Design the bar that carries a window handle's turn into the gearbox in the sash.

- Gearbox: standard 7 mm square hole. The bar has to stand 30 to 34 mm out from the handle's back, which lies on the sash.
- Handle: an aluminium lever with a broached socket, 6.96 mm square to H7, so up to 6.975 mm. Its mouth is 0.2 mm in from the sash plane, its end 21.5 mm in.
- The bar is pushed into the socket once, at the factory, and must then resist a 100 N pull.
- Torque: up to 10 Nm, from a stiff gearbox.
- The fitter feeds the free end into the gearbox without seeing the hole.
- Indoors, with 200,000 needed a year.

Square key steel, C45 to h9, already has the section, so the bar only needs sawing, pointing, hardening and tempering, and zinc plating. Ordinary drawn bar to h11 would often be loose in the socket. At 10 Nm the shear stress is 10,000 / (0.208 x 7³) = 140 MPa, which tempered C45 carries easily.

The length is 51 mm: 21 mm in the handle, which leaves 0.5 mm at the socket's end, and 30 mm standing out. That is the bottom of the allowed range, so the pressing depth has to be controlled.

The socket is broached 0.04 mm smaller than the bar's nominal size, and this press fit alone holds it; there is no cross pin or grub screw. A bar at the bottom of h9 measures 6.964 mm, which is 0.011 mm loose in the widest socket, and 5 µm of zinc on each face adds only 0.010 mm. Such a bar would pull out. So the bars have to be gauged after plating and any under 6.985 mm across the flats kept out, which leaves at least 0.01 mm of interference, and the pull has to be tested. Both ends are turned at 45° down to a 6.4 mm circle. One leads into the press fit, the other finds the gearbox, and the bar can be loaded either way round. The long edges are rounded to 0.5 mm.

CAD program (FreeCAD, mm):

```python
"""Spindle, drawn along z from its free end at z = 0; the sash plane lies at z = 30."""

import FreeCAD as App
import Part
from FreeCAD import Vector

SPINDLE = 7
SPINDLE_L = 51
SPINDLE_R = 0.5
SPINDLE_END = 6.4

# 7 mm square for the window's gearbox (DIN 18267)
spindle = Part.makeBox(
    SPINDLE, SPINDLE, SPINDLE_L, Vector(-SPINDLE / 2, -SPINDLE / 2, 0)
)
upright = [e for e in spindle.Edges if e.BoundBox.ZLength > SPINDLE_L / 2]
spindle = spindle.makeFillet(SPINDLE_R, upright)

end, corner = SPINDLE_END / 2, SPINDLE / 2 + 1.5
# both ends are pointed
profile = Part.makePolygon(
    [
        Vector(0, 0, 0),
        Vector(end, 0, 0),
        Vector(corner, 0, corner - end),
        Vector(corner, 0, SPINDLE_L - corner + end),
        Vector(end, 0, SPINDLE_L),
        Vector(0, 0, SPINDLE_L),
        Vector(0, 0, 0),
    ]
)
points = Part.Face(profile).revolve(Vector(0, 0, 0), Vector(0, 0, 1), 360)

result = spindle.common(points)
Part.show(result)
```
